A fan sucks air out of a plastic duct that lies above it. The joint between them must not leak, and must not carry the fan's hum into the duct.

- Both openings are round, 28 mm in diameter, and on the same axis.
- The flat faces are 1.4 mm apart.
- The duct's flat area round its opening is 38 mm in diameter.
- The fan sits on rubber and can move a few tenths of a millimetre in any direction.
- Pressure inside is up to 3,000 Pa below the room's.
- The air is filtered and at room temperature.
- The duct is lowered onto the fan from above in assembly.
- 60,000 joints a year.

Soft closed-cell foam seals with little force and passes on little vibration, which a hard rubber ring would not. Open-cell foam would let air through at so light a squeeze. The ring is 2 mm thick in a 1.4 mm gap. The 0.6 mm of squeeze, 30%, keeps it in contact when the fan moves on its rubber mounts.

Its bore is 28 mm, in line with both openings, so it does not narrow the air's way. The outside is 37 mm, which keeps it on the duct's flat area with 0.5 mm to spare all round. The 4.5 mm of width resists being drawn inward by the suction. A flat ring is cut from sheet with a steel-rule die. The sheet has adhesive on one face: nothing else centres the ring, so it is stuck to the fan, its bore lined up with the fan's opening, before the duct comes down.

CAD program (CadQuery, mm):

```python
"""Blower gasket."""

import cadquery as cq

BLOWER_EYE = 14

result = cq.Workplane("XY").circle(BLOWER_EYE + 4.5).circle(BLOWER_EYE).extrude(2)
```
